- Body of a screw-in relief valve: it guides the main poppet, gives it its seat, and holds the pilot parts. 3,000 a year.
- Datum: the housing's face, z outward.
- Cavity: M20x1.5 to z = −16 with an O-ring 17.3 x 2.2 at its mouth; 18 mm bore to −49; 16 mm bore to −58.5.
- Pump oil arrives at the inner end. The tank gallery surrounds the sleeve from z = −12.5 to −48.
- Main poppet: 9.97 mm, 45 degree cone, shuts at z = −47 and lifts 3 mm.
- Pilot seat: M12x1 above a 9.9 mm spigot, from z = −31 to −17. Oil collecting just above it must drain to tank.
- Adjuster: M14x1, with a 12.4 mm sealed shank reaching in to z = −16. Its locknut bears at z = 10.
- Full flow 60 L/min at 200 bar.

The poppet hits its seat every time a cylinder stalls, so the seat must be hard while the threads stay tough. 16MnCr5 is case hardened on the inner part only. I start from 25 mm hexagon bar, which leaves the spanner head ready, and turn the rest.

Apart from one groove, the inside steps get smaller from the head inward, so everything goes in from one end: 10 mm guide, then a 9.5 mm seat edge. Guide and seat are ground in one holding, because a poppet that is guided off-centre leaks.

That groove, 12.5 mm wide across and just above the seat, collects the oil, and two crossing 5 mm drillings let it out by four windows. They have 79 mm² together, so 60 L/min leaves at 12.7 m/s. A 2.5 mm cross hole at z = −15.5 drains the pilot.

An O-ring near the nose parts pump from tank. The wall round the guide is 3 mm, and 200 bar loads it with 34 MPa on average.

CAD program (CadQuery, mm):

```python
"""Relief sleeve."""

from math import cos, radians, tan
import cadquery as cq

RELIEF_HEAD = 10
RELIEF_AF = 25
RELIEF_NOSE = -58
RELIEF_SEAT = -47
MAIN_SEAT = 9.5
PILOT_Z = -31
PILOT_T = 14
ADJUSTER_Z = PILOT_Z + PILOT_T + 1
LEAD = tan(radians(60 / 2))
RELIEF_BORE = [  # diameter, from, to (depths below the head)
    (14, 0, 9.5),
    (13, 9.5, 11.5),
    (12.5, 11.5 + (13 - 12.5) / 2 / LEAD, 24),
    (12.3, 24, 27),
    (12, 27, 34),
    (11, 34, 35.5),
    (10, 35.5 + (11 - 10) / 2 / LEAD, RELIEF_HEAD - RELIEF_SEAT - 1),
    (MAIN_SEAT, RELIEF_HEAD - RELIEF_SEAT - 1, RELIEF_HEAD - RELIEF_NOSE + 1),
]
SEAT_GROOVE = (RELIEF_SEAT, RELIEF_SEAT + 2.5, 12.5)  # from, to, diameter
RELIEF_WINDOWS = [  # plane, height, diameter
    ("YZ", RELIEF_SEAT + 3, 5),
    ("XZ", RELIEF_SEAT + 3, 5),
    ("YZ", ADJUSTER_Z + 0.5, 2.5),
]
M20_STUD, M20_NECK = [(9, -11), (10, -10), (10, 0)], (-3, 0, 17.6)
SLEEVE_OUT = [(7.4, RELIEF_NOSE), (7.97, RELIEF_NOSE + 1.5), (7.97, M20_STUD[0][1]), *M20_STUD]
SLEEVE_HEAD = [(14.5, 0), (14.5, RELIEF_HEAD - 1.5), (12, RELIEF_HEAD)]
SLEEVE_GROOVES = [(RELIEF_NOSE + 3, RELIEF_NOSE + 5, 13.6), M20_NECK]


def turned(outline):
    """A solid of revolution about Z, closed to the axis at both ends of its outline."""
    return (
        cq.Workplane("XZ")
        .polyline([(0, outline[0][1]), *outline, (0, outline[-1][1])])
        .close()
        .revolve(360, (0, 0, 0), (0, 1, 0))
    )


sleeve = turned([*SLEEVE_OUT, *SLEEVE_HEAD])
for start, end, root in SLEEVE_GROOVES:
    sleeve = sleeve.cut(
        cq.Workplane("XY", origin=(0, 0, start)).circle(root).circle(root / 2).extrude(end - start)
    )

sleeve = sleeve.intersect(
    cq.Workplane("XY", origin=(0, 0, RELIEF_NOSE))
    .polygon(6, RELIEF_AF / cos(radians(30)))
    .extrude(RELIEF_HEAD - RELIEF_NOSE)
)

bore = [(d / 2, RELIEF_HEAD - depth) for d, top, bottom in RELIEF_BORE for depth in (top, bottom)]
sleeve = sleeve.cut(turned(bore))

for plane, z, d in RELIEF_WINDOWS:
    sleeve = sleeve.cut(cq.Workplane(plane, origin=(0, 0, z)).circle(d / 2).extrude(9, both=True))

sleeve = sleeve.cut(
    cq.Workplane("XY", origin=(0, 0, SEAT_GROOVE[0]))
    .circle(SEAT_GROOVE[2] / 2)
    .extrude(SEAT_GROOVE[1] - SEAT_GROOVE[0])
)

result = sleeve
```
